The wing of a drone has 0.9 mm plastic skins that buckle easily when the wing bends. Your part fills one bay between two ribs, whose faces are 113.5 mm apart, and supports both skins. There are six equal bays in an aircraft, so 720 a year.

The section has a 295 mm chord, is 11 % thick with 1.8 % camber, and the skins are 0.2 mm thicker round the nose. Datum: x aft from the leading edge, z up from the chord line. Two tubes run through the bay: 23 mm in diameter at x 85, z 4.5, and 10 mm at x 190, z 5. Equipment and leads fill x 105 to 175 up to z 13, with nut flanges to z 13.8 and screw tips to z 14. In the four inner bays there are only leads, above z 0; in the two outer ones a cover takes the place of nearly all the lower skin under the equipment. More leads pass at x 201 to 227, z 0 to 8. The core goes on over the tubes before the skins close. Air pressure reaches about 550 Pa at 3 g. Every gram counts.

Foam board, routed to the wing's section, supports a skin for very little mass. The core is 113.3 mm long and runs from 3 mm behind the leading edge, where a bead of glue backs the skins' seam, to x 265.

Solid foam isn't needed. Three windows ahead of the main tube and three behind it leave chordwise webs 5 mm wide and about 31 mm of free skin between them. Buckling stress goes with the inverse square of that length, so the skin holds about 13 times what it would across the open bay. The windows' corners have a 5.5 mm radius for the cutter.

All grooves open downward, so one side of the board takes them all. The tubes get 0.2 mm of play above and at each side. The equipment groove reaches z 14.2 and clears the screw tips by 0.2 mm, and the leads' groove reaches z 8. Over the main tube about 3 mm of foam is left under the upper skin.

The grooves leave no foam on the lower skin beneath them. So the factor of 13 holds for the upper skin, and for the lower one ahead of the main tube. Under the equipment the lower skin is bare over 70 mm of chord and the bay's whole length, and gains less. Lift pulls on that skin, so it's squeezed only when the wing bends down; that case hasn't been worked out.

So the core alone misses the need to support both skins. In the four inner bays, two plywood strips 5 mm wide and 3 mm high must be glued across the lower skin from x 106 to 174, in line with the core's two middle webs. They stay below z -3, clear of the leads, and bring the free length there back to about 31 mm.

CAD program (CadQuery, mm):

```python
"""Centre core. x = 0 is the trailing edge, so the leading edge lies at x = -295; y = 0 is the face of one rib."""

import math
import cadquery as cq

UPPER, LOWER = 1, -1
BOND = 0.17  # glue line on a formed skin
PLY = 3
ROOT_CHORD = 295
FOIL = 0.11
CAMBER = 0.018
EDGE = 0.9
SKIN = 0.9
RIM = 0.2
RIB_BOND = 0.1
CORE_NOSE, CORE_GAP, GROOVE_PLAY = 3, 0.1, 0.2  # foam cores keep the skins from buckling; a bead of glue ahead of each backs the leading edge's seam
CORE_WEB, CORE_WINDOWS, WINDOW_R = 5, (32, 46, 78), 5.5  # windows lighten the core; the first of the three widths is this core's limit, the others are for cores further outboard
CORE_TAIL = -30
SPAR_X = -210
SPAR_Z = 4.5
SPAR_D = 23
REAR_SPAR_X = -105
REAR_SPAR_Z = 5
REAR_SPAR_D = 10
CENTRE_RIB_Y = (36, 152.5, 269, 385.5, 444.5)  # inboard faces
ROOT_PLUG_X = (-94, -68)
ROOT_PLUG_Z = (0, 8)
BAY_X = (-190, -120)
BAY_Z = (-5, 13)


def steps(first, last, count):
    return [first + (last - first) * k / count for k in range(count + 1)]


def foil(lead, chord, ratio, camber, face, inset=0, end=1, ease=0):
    """Points on one face of a NACA four-digit section from its nose aft. Behind the nose the inset grows by ease."""
    def height(u):
        thick = 1.4845 * u**0.5 - 0.63 * u - 1.758 * u**2 + 1.4215 * u**3 - 0.518 * u**4
        return chord * (face * ratio * thick + 4 * camber * u * (1 - u)) + face * EDGE * u

    points = [(lead + inset, 0)]
    for a in steps(0, math.pi / 2, 16)[1:]:
        u = end * (1 - math.cos(a))
        way = cq.Vector(chord * 1e-5, height(u + 1e-5) - height(u), 0).normalized() * (face * (inset + ease * min(u / 0.15, 1) ** 4))
        points.append((lead + chord * u + way.y, height(u) - way.x))
    return points


def about(middle, size):
    return middle - size / 2, middle + size / 2


def core_blank(first, last):
    """What fills the skins, from the nose to a little past the x of its tail."""
    shape = -ROOT_CHORD, ROOT_CHORD, FOIL, CAMBER
    more = dict(inset=SKIN + RIM + RIB_BOND, end=(CORE_TAIL + 2 + ROOT_CHORD) / ROOT_CHORD, ease=BOND - RIM - RIB_BOND)
    points = foil(*shape, UPPER, **more)[:0:-1] + foil(*shape, LOWER, **more)
    return (
        cq.Workplane("XZ", origin=(0, first, 0))
        .spline(points, parameters=list(range(len(points))))
        .close()
        .extrude(first - last)
    )


def core_windows(first, last, limits, widest):
    """A row of windows between two x limits."""
    webs = steps(first, last - CORE_WEB, math.ceil((last - first - CORE_WEB) / (widest + CORE_WEB)))
    x0, x1 = limits
    return (
        cq.Workplane("XY", origin=(0, 0, -30))
        .pushPoints([((x0 + x1) / 2, (y0 + CORE_WEB + y1) / 2) for y0, y1 in zip(webs, webs[1:])])
        .rect(x1 - x0, webs[1] - webs[0] - CORE_WEB)
        .extrude(60)
        .edges("|Z")
        .fillet(WINDOW_R)
    )


def groove(limits, z, ends):
    """A groove between two x limits, open downward from its floor at z."""
    return cq.Workplane("XY", origin=(limits[0], ends[0], z - 40)).box(
        limits[1] - limits[0], ends[1] - ends[0], 40, centered=False
    )


def tube_groove(x, z, d, ends):
    """Room for a tube, open downward."""
    return groove(about(x, d + 2 * GROOVE_PLAY), z + d / 2 + GROOVE_PLAY, ends)


def centre_core():
    first, last = CORE_GAP, CENTRE_RIB_Y[1] - CENTRE_RIB_Y[0] - PLY - CORE_GAP
    past = first - 12, last + 12
    nose = -ROOT_CHORD + CORE_NOSE
    spar = about(SPAR_X, SPAR_D)

    trim = cq.Workplane("XY", origin=(nose, past[0], -30)).box(CORE_TAIL - nose, past[1] - past[0], 60, centered=False)
    core = core_blank(first, last).intersect(trim)

    # windows ahead of and behind the spar
    for limits in ((nose + CORE_WEB, spar[0] - CORE_WEB), (spar[1] + CORE_WEB, CORE_TAIL - CORE_WEB)):
        core = core.cut(core_windows(first, last, limits, CORE_WINDOWS[0]))

    return (
        core
        .cut(tube_groove(SPAR_X, SPAR_Z, SPAR_D, past))
        .cut(tube_groove(REAR_SPAR_X, REAR_SPAR_Z, REAR_SPAR_D, past))
        .cut(groove(BAY_X, BAY_Z[1] + 1.2, past))
        .cut(groove(ROOT_PLUG_X, ROOT_PLUG_Z[1], past))
    )


result = centre_core()
```
